Six pins a year are needed as the hinge of an underwater vehicle's tether arm and lifting links. The pin crosses two aluminium plates, each 15 mm thick, whose outer faces are 150 mm apart. Measured from the middle, the arm's two bushes are centred at 28 mm and the links at 52 mm on each side. The tether can pull 1.6 kN sideways at the arm's tip, 875 mm away; at other times the crane pulls 14.5 kN through the links. An M20 lock nut on a washer 8 mm thick and 44 mm across holds it. It stays in seawater and must come out with hand tools.

The tether's side pull sets the diameter. It makes 1.6 × 0.875 = 1.4 kN m, which the plates, 135 mm apart at their centres, hold with 10.4 kN each. The pin bends most at a bush, 39.5 mm further in: 410 N m. At 35 mm that is 98 MPa, against 205 for stainless 316; at 25 mm it would be 267 and yield. The crane's pull gives only 27 MPa, or 48 if it all comes on one link.

It is turned from bar, with a 44 mm head 10 mm thick at one end and a cut M20 thread at the other. The shank is 34.94 mm, to slide into 35 mm holes, and 149.5 mm long. That is 0.5 mm short of the outer faces, so the nut's washer meets the plate first, draws the plates in by 0.5 mm and then stops on the shoulder, which leaves the links and the arm free to swing. A 5 mm relief groove behind the thread lets the tool run out.

The pin must come out with hand tools. With a plain round head it would turn with the lock nut, and no spanner could hold it, so the head has two flats 36 mm apart, milled over the outer 7 mm of its thickness. The 3 mm left under them stay round, and bear on the plate over 43 mm, inside a 0.5 mm chamfer.

CAD program (build123d, mm):

```python
"""Pivot pin. z = 0 is the face under its head, so the middle between the plates is at z = 75."""

from collections import namedtuple
from build123d import *

PITCH = {3: 0.5, 4: 0.7, 5: 0.8, 6: 1, 8: 1.25, 10: 1.5, 12: 1.75, 16: 2, 20: 2.5}  # ISO 261, coarse
CHEEK_Y = 60
CHEEK_T = 15  # the cheeks have no web, and take the tether's side pull across their thickness
PIVOT_D = 35
EYE_HEAD_D = 44
HEAD_FLATS, FLATS_DEEP = 36, 7  # for a spanner that holds the pin against its lock nut; deep: from the head's outer face


def chamfered(rows):
    """Corners (r, z), or (r, z, chamfer), as plain points."""
    points = []
    for before, row, after in zip([rows[-1], *rows], rows, [*rows[1:], rows[0]]):
        corner = Vector(row[:2])
        points += [corner + (Vector(p[:2]) - corner).normalized() * row[2] for p in (before, after)] if len(row) > 2 else [corner]
    return [(p.X, p.Y) for p in points]


def half_section(*rows):
    """The sketch that a turned piece is revolved from."""
    with BuildSketch(Plane.XZ) as sketch:
        with BuildLine():
            Polyline(*chamfered(rows), close=True)
        make_face()
    return sketch.sketch


def groove(inner_d, outer_d, z, width):
    return half_section((inner_d / 2, z), (outer_d / 2, z), (outer_d / 2, z + width), (inner_d / 2, z + width))


Washer = namedtuple("Washer", "bore d t name")
HEAVY_WASHER_20 = Washer(21, EYE_HEAD_D, 8, "heavy washer DIN 7349 for M20")
d = PIVOT_D
head = EYE_HEAD_D
grip = 2 * (CHEEK_Y + CHEEK_T)
thread = 20
washer = HEAVY_WASHER_20.t

r, shank, tip = d / 2 - 0.03, grip - 0.5, grip + washer + 1.5 * thread + 2
with BuildPart() as part:
    revolve(half_section((0, -10), (head / 2, -10, 1.5), (head / 2, 0, 0.5), (r, 0), (r, shank, 1), (thread / 2, shank), (thread / 2, tip, 1.5), (0, tip)), Axis.Z)
    revolve(groove(thread - 1.5 * PITCH[thread], thread, shank, 5), Axis.Z, mode=Mode.SUBTRACT)
    with Locations([(s * (HEAD_FLATS + head) / 2, 0, -10) for s in (-1, 1)]):
        Box(head, head, FLATS_DEEP, align=(Align.CENTER, Align.CENTER, Align.MIN), mode=Mode.SUBTRACT)

result = part.part
```
